A patient couch rises on a ram that runs between two upright plates, and this is one of them (24 a year). Datum: the ram's centreline and the top of the slide plate below.
- Two carriages, 48 mm wide, bolt to it at heights 150 and 310, with M6 threads at 35 × 35 mm.
- The slide plate has M12 screw holes at −65, 30, 125 and 215, and 10 mm dowels at −18 and 170.
- A bridge with the lift nut rests on it at height 205, centred at 190, with M10 screws 64 mm apart.
- A crossbar of the moving couch fills 100 to 120, and comes down to height 172. Another, as low, fills −120 to −100.
- A cover comes down to 373.

Each carriage pushes along the couch with up to 8 kN, and the nut presses down with 2.2 kN per plate. Two M12×1 limit sensors look at the ram, at 68, at heights 109 and 326.

The carriages' side load is what matters: 8 kN should not rest on the friction of M6 screws. Each carriage therefore lies in a groove 48.03 mm wide and 3 mm deep, and its wall takes the push. On 58 mm of carriage that is 8,000 / (58 × 3) = 46 MPa.

The groove is milled into both faces, so one part serves on either side of the ram. At 25 mm thickness, 19 mm of S355 remain between the grooves.

The outline is laser-cut: a column 180 mm wide for the carriages, and a foot 330 mm long that spreads the overturning moment over four M12 screws. The foot's far end rises as an arm to carry the nut bridge. Between column and arm the edge dips to height 164, which lets the crossbar come down with 8 mm to spare. The dip's corners are rounded to 8 mm. Screws and dowels enter the lower edge, and the sensors have threads of their own.

The lower edge and the arm's top are cut 1 mm over size and then milled square to the grooves. The plate stands on that edge: left as cut, 0.3 mm out of square over the 25 mm, it would lean the plate by 0.3 / 25 × 310 = 3.7 mm at the upper carriage.

The model, in FreeCAD:

```python
"""Tower plate."""

import math

import FreeCAD as App
import Part
from FreeCAD import Vector

LIFT_TRAVEL = 370  # how far the ram rises
PLATE = 50
SEAT = 2
GUIDE_25_TOP = 40
GUIDE_25_BLOCK = 48
GUIDE_25_LONG = 84
GUIDE_25_ALONG = 35
GUIDE_25_ACROSS = 35


def grid(middle, dx, dy):
    """Four spots, dx by dy apart."""
    return [(middle[0] + x, middle[1] + y) for x in (-dx / 2, dx / 2) for y in (-dy / 2, dy / 2)]


BASE_Z = 235
BASE_T = 30
BASE_TOP = BASE_Z + BASE_T
SLIDE_Z = BASE_TOP - SEAT + GUIDE_25_TOP
SLIDE_T = 25
SLIDE_TOP = SLIDE_Z + SLIDE_T
OVERRUN = 2  # a slide's limit trips this far past its range, and its hard stop lies 3 or more beyond
RAM_FROM, RAM_TO, RAM_BOTTOM, RAM_TOP = 1060, 1260, 65, 680
RAM_X = (RAM_FROM + RAM_TO) / 2
LIFT_BLOCKS = (478, 638)
TOWER_GROOVE = 3
TOWER_Y, TOWER_T, TOWER_TO = PLATE / 2 - SEAT + GUIDE_25_TOP - TOWER_GROOVE, 25, 1400
TOWER_SCREWS, TOWER_DOWELS = (1095, 1190, 1285, 1375), (1142, 1330)
LIFT_X = 1350
NUT_BRIDGE_Z = 533
NUT_BRIDGE_SCREWS = grid((LIFT_X, 0), 64, 2 * TOWER_Y + TOWER_T)
BULKHEAD_T = 20
BULKHEAD_BOTTOM = 500
PITCH = {3: 0.5, 4: 0.7, 5: 0.8, 6: 1, 8: 1.25, 10: 1.5, 12: 1.75, 16: 2, 20: 2.5}
CLEAR = {3: 3.4, 4: 4.5, 5: 5.5, 6: 6.6, 8: 9, 10: 11, 12: 13.5, 16: 17.5, 20: 22}
TOOLING_D = 7.5  # holes that hold a plate on the router
DRILL_POINT = math.tan(math.radians(31))
UP = Vector(0, 0, 1)
NORTH = Vector(0, 1, 0)
SOUTH = Vector(0, -1, 0)


def drill(spots, z, d, depth=None, way=UP, blind=False):
    """Plain holes from the face at z, which looks along way; without a depth, down to z = 0."""
    depth = depth or z
    tools = []
    for p in spots:
        start = Vector(*(*p, z)[:3])
        tools.append(Part.makeCylinder(d / 2, depth, start, -way))
        if blind:
            tools.append(Part.makeCone(d / 2, 0, d / 2 * DRILL_POINT, start - way * depth, -way))
    return tools


def tap(spots, z, d, depth=None, way=UP):
    """Tapped holes, blind with their core hole; without a depth, through to z = 0."""
    if depth:
        core, end = round(d - PITCH[d] + 0.01, 1), depth + math.ceil(2 * PITCH[d])
        return drill(spots, z, d, depth, way) + drill(spots, z, core, end, way, blind=True)
    return drill(spots, z, d)


def slot(a, b, wide):
    """A straight slot with round ends, as a face."""
    a, b = Vector(*a), Vector(*b)
    along = (b - a).normalize() * (wide / 2)
    side = Vector(-along.y, along.x, 0)
    return Part.Face(Part.Wire([
        Part.LineSegment(a - side, b - side).toShape(),
        Part.Arc(b - side, b + along, b + side).toShape(),
        Part.LineSegment(b + side, a + side).toShape(),
        Part.Arc(a + side, a - along, a - side).toShape(),
    ]))


def rail_seat(outline, z, deep=SEAT):
    """A shallow seat, milled into the face at z."""
    return outline.translated(Vector(0, 0, z - deep)).extrude(Vector(0, 0, deep))


def carriage_holes(spots):
    return [p for spot in spots for p in grid(spot, GUIDE_25_ALONG, GUIDE_25_ACROSS)]


RAM_NOTCH_Z = RAM_TOP - 24
LIFT_SENSORS = [(RAM_TO - 32, RAM_BOTTOM + LIFT_TRAVEL + OVERRUN), (RAM_TO - 32, RAM_NOTCH_Z - OVERRUN)]
LIFT_BLOCK_SPOTS = [(RAM_X, z) for z in LIFT_BLOCKS]
TOWER_SEAT = slot((RAM_X, LIFT_BLOCKS[0] - GUIDE_25_LONG / 2 - 6), (RAM_X, RAM_TOP + 10), GUIDE_25_BLOCK + 0.03)
TOWER_TOOLING = [(1095, 400), (1095, 600), (1350, 440)]


def make_tower_plate():
    """Carries two lift carriages in a groove, whose walls take the couch's overhang; the same from both sides.
    Its arm passes under the crossbar to the nut bridge.
    Drawn lying flat, with y as the height; the brief's datum is at x = 1160, y = 328."""
    dip, arm = BULKHEAD_BOTTOM - 8, RAM_TO + BULKHEAD_T + 10
    corners = [(RAM_FROM + 10, SLIDE_TOP), (TOWER_TO, SLIDE_TOP), (TOWER_TO, NUT_BRIDGE_Z), (arm, NUT_BRIDGE_Z), (arm, dip), (RAM_TO - 10, dip), (RAM_TO - 10, RAM_TOP + 4), (RAM_FROM + 10, RAM_TOP + 4)]
    outline = Part.makePolygon([Vector(x, y, 0) for x, y in corners + corners[:1]])
    plate = Part.Face(outline).extrude(Vector(0, 0, TOWER_T))
    plate = plate.makeFillet(8, [e for e in plate.Edges if abs(e.CenterOfMass.y - dip) < 0.1 and abs(e.Length - TOWER_T) < 0.1])
    tools = [rail_seat(TOWER_SEAT, face, TOWER_GROOVE) for face in (TOWER_T, TOWER_GROOVE)]
    tools += drill(carriage_holes(LIFT_BLOCK_SPOTS), TOWER_T, CLEAR[6])
    tools += drill(TOWER_TOOLING, TOWER_T, TOOLING_D)
    tools += tap(LIFT_SENSORS, TOWER_T, 12)
    tools += tap([(x, SLIDE_TOP, TOWER_T / 2) for x in TOWER_SCREWS], 0, 12, 24, SOUTH)
    tools += drill([(x, SLIDE_TOP, TOWER_T / 2) for x in TOWER_DOWELS], 0, 10, 17, SOUTH, blind=True)
    tools += tap([(x, NUT_BRIDGE_Z, TOWER_T / 2) for x, y in NUT_BRIDGE_SCREWS if y > 0], 0, 10, 20, NORTH)
    for tool in tools:
        plate = plate.cut(tool)
    return plate.removeSplitter()


result = make_tower_plate()
Part.show(result)
```
